A hardened piston pin floats endwise in a small two-stroke and would score the liner. We need a pad for each of its ends. The pin is a tube 15.2 mm long with a 3 mm bore, and the liner's bore is 18 mm. Pin and pads go together through the piston's 5 mm hole. For service the pin must be drawn out from one end with a wire hook, with the pads still in place. The pads rub along plated brass at up to 17,000 rpm, in oily fuel, at about 200 C. Two per engine make 8,000 a year.

PTFE stands 200 C and methanol, and slides on the liner without marking it. At 8,000 a year a mould isn't needed: the pad is turned and drilled from rod.

A 3.06 mm plug presses into the pin's 3 mm bore, with a thinner nose to start it. The head is 4.8 mm across, so it follows the pin through the 5 mm hole, and 1 mm thick. Pin and two heads measure 17.2 mm, which leaves 0.4 mm at each end in the 18 mm bore. The head's edge is bevelled to 4.2 mm because the liner curves in toward it; the corner keeps about 0.15 mm.

The 1.6 mm hole right through lets the hook pass both pads and catch the outer face of the far one, whose head then pushes the pin out. Hooked behind the near pad, it would only pull that pad's plug out of the pin.

CAD program (OpenSCAD, mm):

```openscad
// Pin pad.

$fn = 96;

PIN_BORE = 3;
PAD_BORE = 1.6;
PAD = [[PAD_BORE, -2], [2.7, -2], [PIN_BORE + 0.06, -1.7], [PIN_BORE + 0.06, 0], [4.8, 0], [4.8, 0.7], [4.2, 1], [PAD_BORE, 1]];

rotate_extrude()
    polygon([for (p = PAD) [p[0] / 2, p[1]]]);
```
